In a 650 bar overload valve, a 3 mm ball sits on a 2 mm hole at the end of a 12.5 mm bore. Design the piece that passes the spring's force to the ball and keeps it centred. The spring is 9.2 mm outside and 5.6 mm inside, and presses with about 204 N. A 7 mm oil passage crosses the bore from 2.5 to 9.5 mm beyond the ball's centre; it must stay open, since the spilled oil leaves through it. The piece lifts with the ball by about 1 mm, always in oil. We need 2,400 a year.

Only a thin stem may stand in the oil passage, so a 5 mm stem reaches through it to the ball. At 204 N it sees about 10 MPa, and free-cutting steel is plenty.

The stem's end has a 90 degree cup, 2.6 mm wide. It touches the 3 mm ball on a 2.1 mm circle, so the ball can't wander off its seat. The flange that carries the spring begins 9 mm up the stem, just past the passage. At 12 mm across it runs in the 12.5 mm bore with 0.25 mm a side and keeps the stem straight. It is 2.5 mm thick.

Beyond the flange the 5 mm stem goes on for 4 mm and centres the spring from inside. All of it is turned from bar in one chucking.

The part in OpenSCAD (millimetres):

```openscad
/*
Spring guide. Its cupped stem keeps the overload ball on centre, and leaves the oil passage open.
z runs up the stem from its cupped end, which stands 0.8 mm beyond the ball's centre.
*/

$fn = 96;

PLUG_PITCH = 1.5;
RELIEF_D = 14;
RELIEF_BORE = RELIEF_D - PLUG_PITCH;
GUIDE_D = RELIEF_BORE - 0.5;
GUIDE_SPAN = [9, 11.5];
GUIDE_STEM = 5;
GUIDE_L = 15.5;
GUIDE_CUP = 2.6;

// A solid of revolution about z from [diameter, z] corners.
module turned(profile) {
    rotate_extrude()
        polygon([for (p = profile) [p[0] / 2, p[1]]]);
}

z0 = GUIDE_SPAN[0];
z1 = GUIDE_SPAN[1];

turned([
    [0, GUIDE_CUP / 2],
    [GUIDE_CUP, 0],
    [GUIDE_STEM, 0],
    [GUIDE_STEM, z0],
    [GUIDE_D, z0],
    [GUIDE_D, z1],
    [GUIDE_STEM, z1],
    [GUIDE_STEM, GUIDE_L],
    [0, GUIDE_L]
]);
```
